A rubber wiper on the end of a small rail carriage needs a stiff back. The same piece must press the plastic end cap onto the carriage and trap two wire hooks that lie flush in the cap's back. We use 100,000 a year.

From the rail's foot and mid-plane:
- Cap face: 25.6 wide, from 3.1 to 12.6 up. Rubber is moulded round this piece within that outline and must bond to it.
- Screws: M1.6, 7 out and 10.7 up, heads 2.8 wide, about 156 N each.
- Grease hole: 1.3 wide, on the mid-plane, 10.5 up. Keep it open.
- Wire hooks: 5.5 up, from about 8 to 10.6 out.
- Rail: 12 wide, 8 high. The rubber lip needs about 0.7 mm of room round it.

Thickness adds to the carriage's length, so keep it low.

A screw head bearing straight on the plastic would press it with over 40 MPa, and it would creep. A thin steel plate spreads that load. I stamp it from 0.5 mm DC01, tumble it, phosphate it, and coat it with a bonding agent for the rubber, which would not hold on the phosphate alone.

The plate is 24 mm wide and runs from 3.9 to 11.8 mm up, which leaves a 0.8 mm rim for rubber. The opening clears the rail by 0.75 mm. The two legs are 5.25 mm wide and cover the wire hooks.

The screws sit high, and a straight top edge would leave only 0.25 mm above their 1.7 mm holes. A lug over each hole, 2.6 mm wide and 0.5 high, raises that to 0.75 mm, more than the plate's thickness, and carries the top of the screw head. Over the lugs the rubber's rim is only 0.3 mm. The grease hole keeps 0.65 mm above it. The plate is symmetrical, so it can go into the mould either face up.

CAD program (CadQuery, mm):

```python
"""Seal core."""

import cadquery as cq

RAIL_W = 12
RAIL_H = 8
SCREW_X = 7
SCREW_Z = 10.7
CAP_W = 25.6
CAP_TOP = 12.6
CAP_FOOT = 3.1
OIL_Z = 10.5
OIL_D = 1.3
CORE_HOLE = 1.7
LIP_RELIEF = 0.75
RELIEF_W, RELIEF_Z, RELIEF_R = RAIL_W + 2 * LIP_RELIEF, RAIL_H + LIP_RELIEF, LIP_RELIEF
CORE_T, CORE_RIM, CORE_R, LUG_W, LUG_H, LUG_R = 0.5, 0.8, 1.2, 2.6, 0.5, 0.3  # a lug over each screw
CORE_W, CORE_TOP, CORE_FOOT = CAP_W - 2 * CORE_RIM, CAP_TOP - CORE_RIM, CAP_FOOT + CORE_RIM
SIDES = (-1, 1)


def pair(x, *rest):
    """A place and its mirror image across the rail."""
    return [(side * x, *rest) for side in SIDES]


# The steel plate in the seal's back: the screws clamp the cap through it
plate = (
    cq.Workplane("XZ")
    .center(0, (CAP_TOP + CAP_FOOT) / 2)
    .rect(CORE_W, CORE_TOP - CORE_FOOT)
    .extrude(CORE_T)
    .edges("|Y")
    .fillet(CORE_R)
)
relief = (
    cq.Workplane("XZ")
    .rect(RELIEF_W, 2 * RELIEF_Z)
    .extrude(CORE_T)
    .edges("|Y")
    .fillet(RELIEF_R)
)
inner_feet = cq.selectors.BoxSelector(
    (-RELIEF_W / 2 - 0.1, -CORE_T, CORE_FOOT - 0.1),
    (RELIEF_W / 2 + 0.1, 0, CORE_FOOT + 0.1),
)
lugs = (
    cq.Workplane("XZ")
    .pushPoints(pair(SCREW_X, CORE_TOP))
    .rect(LUG_W, 2 * LUG_H)
    .extrude(CORE_T)
    .edges("|Y")
    .fillet(LUG_R)
)
holes = (
    cq.Workplane("XZ")
    .pushPoints(pair(SCREW_X, SCREW_Z))
    .circle(CORE_HOLE / 2)
    .extrude(CORE_T)
)
oil_hole = cq.Workplane("XZ").center(0, OIL_Z).circle(OIL_D / 2).extrude(CORE_T)

core = (
    plate.cut(relief)
    .edges("|Y")
    .edges(inner_feet)
    .fillet(RELIEF_R)
    .union(lugs)
    .cut(holes)
    .cut(oil_hole)
)

result = core
```
